- Job: left side wall and left half of the floor of a sidewalk robot's closed drive box. It carries a gearmotor and a wheel rocker.
- Datum: x from the robot's middle plane, y rearward from the rocker axis, z from the ground. The axis is at z 105.
- Meets the right half at x 0, and end plates at y -282 and +132.
- Deck underside at z 261, with M5 screws at x 140, y -254, -134, -14, 106.
- Gearmotor flange bears at x 95: a 32 mm neck and four M5 on a 48 mm circle. The rocker's bush starts at x 99.5.
- Two 10 mm spigots at (y -150, z 180.2) and (82, 160.4) set an outer wall true to the axis.
- Motor driver: two M5 at y -6 and 98, z 226. Brake chopper: one M4 in the floor at x 18, y 76.
- Loads: 21 N·m motor reaction, about 240 N from the wheels.
- Splash water must drain out, through slit rubber plugs that keep spray out and fit 8 mm holes in 2 mm sheet. Ground clearance at least 60 mm.
- 40 a year.

The wall has only 4.5 mm between the gearmotor's flange and the rocker's bush, so sheet suits it better than a casting. I take 2 mm 5052: it bends and welds well, and needs no tooling for 40 a year.

One blank is bent twice into a Z. The top flange turns outward to x 152 and takes the deck screws. The floor turns inward to the middle plane, where the halves are butt welded. Inside radii are 3 mm. The floor's underside is 67 mm above ground.

The motor's 21 N·m on a 24 mm radius gives 219 N on each of four screws, which the sheet bears easily. The neck passes a 32.2 mm hole.

The two spigot holes are reamed in a jig set on that hole, because they locate the outer wall. The others are laser-cut clearance holes. Two 8 mm drain holes sit near the front and rear ends of the floor. Powder coat follows welding, with the fits masked.

The model, in FreeCAD:

```python
"""Left base half. A wall with its flange and half of the floor; the halves are butt welded.
Here y counts from the robot's own origin, so the rocker's axis lies at y 194: take 194 off for the brief's y."""

import math
import FreeCAD as App
import Part
from FreeCAD import Vector

AXLE_Z = 105
TANDEM_Y = 119
HALF_TANDEM = 135
CASTER_X = 140
BASE_Z = 67
BASE_LENGTH = 418
REAR_ARM = 60
ROCK, STOP_U = (-10, 5), (-150, 82)        # middle wheel up, and down; where along the rocker each stop lies
STOP_D = 22
STOP_SPIGOT = (10, 1.8)
ROCKER_R = 37
TRUNNION_NECK = 32
GEARBOX_PCD = 48
SHEET, BEND = 2, 1.5                       # usual sheet; inside bend radius in thicknesses
DECK_Z = 261
BASE_INNER = 95
BASE_FLANGE = 152
BASE_SCREWS = (-60, 60, 180, 300)
BASE_DRAINS, BASE_DRAIN_D = (70, (-70, 308)), 8
DRIVER_Y = 240
DRIVER_Z = 226
DRIVER_HOLES = 104
CHOPPER_Y = 270
POWER_HOLES = 36
CLEAR = {3: 3.4, 4: 4.5, 5: 5.5, 6: 6.6, 8: 9}
BOTH = (1, -1)
PIVOT_Y = TANDEM_Y + HALF_TANDEM - REAR_ARM
STOPS = [(u, (ROCKER_R + STOP_D / 2) / math.cos(math.radians(a)) + u * math.tan(math.radians(a))) for u, a in zip(STOP_U, ROCK)]
BASE_FLOOR = BASE_Z + SHEET


def sin(angle):
    return math.sin(math.radians(angle))


def cos(angle):
    return math.cos(math.radians(angle))


def outline(*corners):
    """A face through corners (u, v) or (u, v, radius), with u along x and v along z."""
    points = [Vector(c[0], 0, c[1]) for c in corners]
    bends = []
    for i, corner in enumerate(corners):
        p = points[i]
        if len(corner) == 2:
            bends.append((p,))
            continue
        radius = corner[2]
        a = (points[i - 1] - p).normalize()
        b = (points[(i + 1) % len(points)] - p).normalize()
        half_angle = a.getAngle(b) / 2
        setback = radius / math.tan(half_angle)
        middle = p + (a + b).normalize() * (radius / math.sin(half_angle) - radius)
        bends.append((p + a * setback, middle, p + b * setback))
    edges = []
    for i, bend in enumerate(bends):
        edges.append(Part.LineSegment(bends[i - 1][-1], bend[0]).toShape())
        if len(bend) == 3:
            edges.append(Part.Arc(*bend).toShape())
    return Part.Face(Part.Wire(edges))


def rods(d, plane, start, end, points):
    """A pattern of cylinders along the plane's normal: pins and bosses, or holes where they are taken away."""
    pattern = []
    for u, v in points:
        cylinder = Part.makeCylinder(d / 2, end - start)
        cylinder.Placement = plane * App.Placement(Vector(u, v, start), App.Rotation())
        pattern.append(cylinder)
    return pattern


def span(size, middle=0):
    return middle - size / 2, middle + size / 2


BASE_HOLES = [(CASTER_X, y) for y in BASE_SCREWS]
GEARBOX_SCREWS = [(GEARBOX_PCD / 2 * cos(a), GEARBOX_PCD / 2 * sin(a)) for a in range(45, 360, 90)]
DRIVER_SCREWS = [(DRIVER_Y + s * DRIVER_HOLES / 2, DRIVER_Z) for s in BOTH]
BASE_VALVES, CHOPPER_SCREWS = [(BASE_DRAINS[0], y) for y in BASE_DRAINS[1]], [(POWER_HOLES / 2, CHOPPER_Y)]

XY = App.Placement()
SIDEWAYS = App.Rotation(Vector(1, 1, 1), 120)      # u along y, v along z, normal along x
YZ = App.Placement(Vector(0, 0, 0), SIDEWAYS)
PIVOT = App.Placement(Vector(0, PIVOT_Y, AXLE_Z), SIDEWAYS)

inside = SHEET * BEND
outside = inside + SHEET
section = outline(
    (BASE_FLANGE, DECK_Z),
    (BASE_INNER, DECK_Z, outside),
    (BASE_INNER, BASE_FLOOR, inside),
    (0, BASE_FLOOR),
    (0, BASE_Z),
    (BASE_INNER + SHEET, BASE_Z, outside),
    (BASE_INNER + SHEET, DECK_Z - SHEET, inside),
    (BASE_FLANGE, DECK_Z - SHEET),
)
front, back = span(BASE_LENGTH - 2 * SHEET, TANDEM_Y)
section.translate(Vector(0, front, 0))
half = section.extrude(Vector(0, back - front, 0))

wall = span(10, BASE_INNER)
holes = rods(TRUNNION_NECK + 0.2, PIVOT, *wall, [(0, 0)])
holes += rods(CLEAR[5], PIVOT, *wall, GEARBOX_SCREWS)
holes += rods(STOP_SPIGOT[0], PIVOT, *wall, STOPS)
holes += rods(CLEAR[5], YZ, *wall, DRIVER_SCREWS)
holes += rods(BASE_DRAIN_D, XY, BASE_Z, BASE_FLOOR, BASE_VALVES)
holes += rods(CLEAR[4], XY, BASE_Z, BASE_FLOOR, CHOPPER_SCREWS)
holes += rods(CLEAR[5], XY, DECK_Z - SHEET, DECK_Z, BASE_HOLES)

result = half.cut(holes)
Part.show(result)
```
